The punch of an optical disc mould is pushed from behind by a drive block. A cover closes the room behind it, guides the block and stops its return.
- Datum: the mould's rear face, z 0, on the axis; sizes in mm.
- Room for the cover: a recess 90 across and 10 deep, with M5 threads in its floor at radius 38, on the diagonals.
- Drive block: a body 43.8 across passes through and moves 1 forward. Its 60 mm flange comes to rest at z 10.
- While the cavity fills, melt and a return spring press the flange back with 7.4 kN.
- The block must not turn. It has a 4.3 hole at (0, 26), through its 6 mm flange, for a 4 mm dowel.
- An insulating sheet lies on the rear face, so nothing may stand out.
- Temperature up to 120 °C. Yearly need: 40.

The cover is a plain ring turned from C45, because it neither cuts nor meets water or melt. It fills the recess: 89.9 mm across and 10 thick. Its front face is the block's rear stop and its back lies level with the mould.

The 44 mm bore leaves 0.1 mm a side round the block, enough to guide a 1 mm stroke.

Four M5 screws hold the 7.4 kN, 1,850 N each. On the thread's 14.2 mm² that is 130 N/mm², well within a high-strength screw. Counterbores 5.5 mm deep sink the 5 mm heads below the sheet and leave 4.5 mm of steel under them.

A reamed 4 mm hole at (0, 26) grips the dowel that reaches into the block. The fit is tight here and loose in the block, so the dowel stays put while the block slides.

The part in CadQuery (millimetres):

```python
"""Rear cover."""

import cadquery as cq

EDGE = 0.4
COVER_D = 90
COVER_T = 10
PUNCH_DOWEL_V = 26
SMALL_CBORE = (9.5, 5.5)

# Turned ring with chamfered edges
cover = (
    cq.Workplane("XY")
    .circle((COVER_D - 0.1) / 2)
    .circle(44 / 2)
    .extrude(COVER_T)
    .edges("%CIRCLE")
    .chamfer(EDGE)
)

# Screws, counterbored from the rear
cover = (
    cover.faces("<Z")
    .workplane(origin=(0, 0, 0))
    .polarArray(38, 45, 360, 4)
    .cboreHole(5.5, *SMALL_CBORE)
)

# Dowel
cover = (
    cover.faces(">Z")
    .workplane(origin=(0, 0, 0))
    .pushPoints([(0, PUNCH_DOWEL_V)])
    .hole(4)
)

result = cover
```
